- Ties the left end of a paper cutter's head to the side of its base.
- Datum: the point on the left end face where the head's front plane meets bed level.
- Head: a 2 mm steel end wall above the datum, with M5 threads 15 mm back, at 14 and 44 mm up.
- Base: a 2 mm steel skirt in the same plane, 36 mm deep, its top edge rounded at 6 mm. M5 threads 17 mm down, at 45 mm in front and 30 mm behind.
- Load: a 350 N pull on the upright hand lever tries to lift this end of the head with about 400 N.
- A lever swings out through the end wall from 40 mm back, above 45 mm.
- Hands and sleeves brush past: nothing may stand proud of the plate.
- 3,000 a year, for indoor use.

Both walls lie in one plane, so a flat plate can bridge them without a bend. It is laser-cut from 5 mm S235 and painted black.

The shape is an upside-down T. The foot, 103 x 28 mm, spreads its two screws 75 mm apart along the skirt, which resists rocking from front to back. The upright is 24 mm wide and 56 mm high. It follows the head's two screws and stays 13 mm in front of the lever's opening.

Nothing may project, so all four holes are countersunk to 11.2 mm. That sink is 2.85 mm deep and leaves solid metal under it in 5 mm plate. Through the upright at a countersink, 400 N gives only about 5 MPa. The plate also spans the skirt's rounded top edge. Its own corners are rounded at 3 to 4 mm.

The part in CadQuery (millimetres):

```python
"""Left end plate."""

import cadquery as cq

END_H, END_Y, END_W, END_FOOT = {-1: 56, 1: 88}, 15, 24, (-58, 45, -28)
END_SCREWS = {side: [(END_Y, 14), (END_Y, h - 12)] for side, h in END_H.items()}
SKIRT_SCREWS = [(-45, -17), (30, -17)]
PLATE = 5
CLEAR = {4: 4.5, 5: 5.5, 6: 6.6, 10: 11}
SUNK_D = 11.2

side = -1

front, back, low = END_FOOT
a, b, h = END_Y - END_W / 2, END_Y + END_W / 2, END_H[side]
corners = [(front, low), (back, low), (back, 0), (b, 0), (b, h), (a, h), (a, 0), (front, 0)]

# The two inner corners, where the upright meets the foot
upright = cq.selectors.BoxSelector((side * (b + 1), -1, 0), (side * (a - 1), 1, PLATE))
vertical = cq.selectors.ParallelDirSelector(cq.Vector(0, 0, 1))

plate = (
    cq.Workplane("XY")
    .polyline([(side * y, z) for y, z in corners])
    .close()
    .extrude(PLATE)
    .edges(vertical - upright)
    .fillet(4)
    .edges(upright)
    .fillet(3)
    .faces(">Z")
    .workplane(origin=(0, 0, PLATE))
    .pushPoints([(side * y, z) for y, z in END_SCREWS[side] + SKIRT_SCREWS])
    .cskHole(CLEAR[5], SUNK_D, 90)
)

result = plate
```
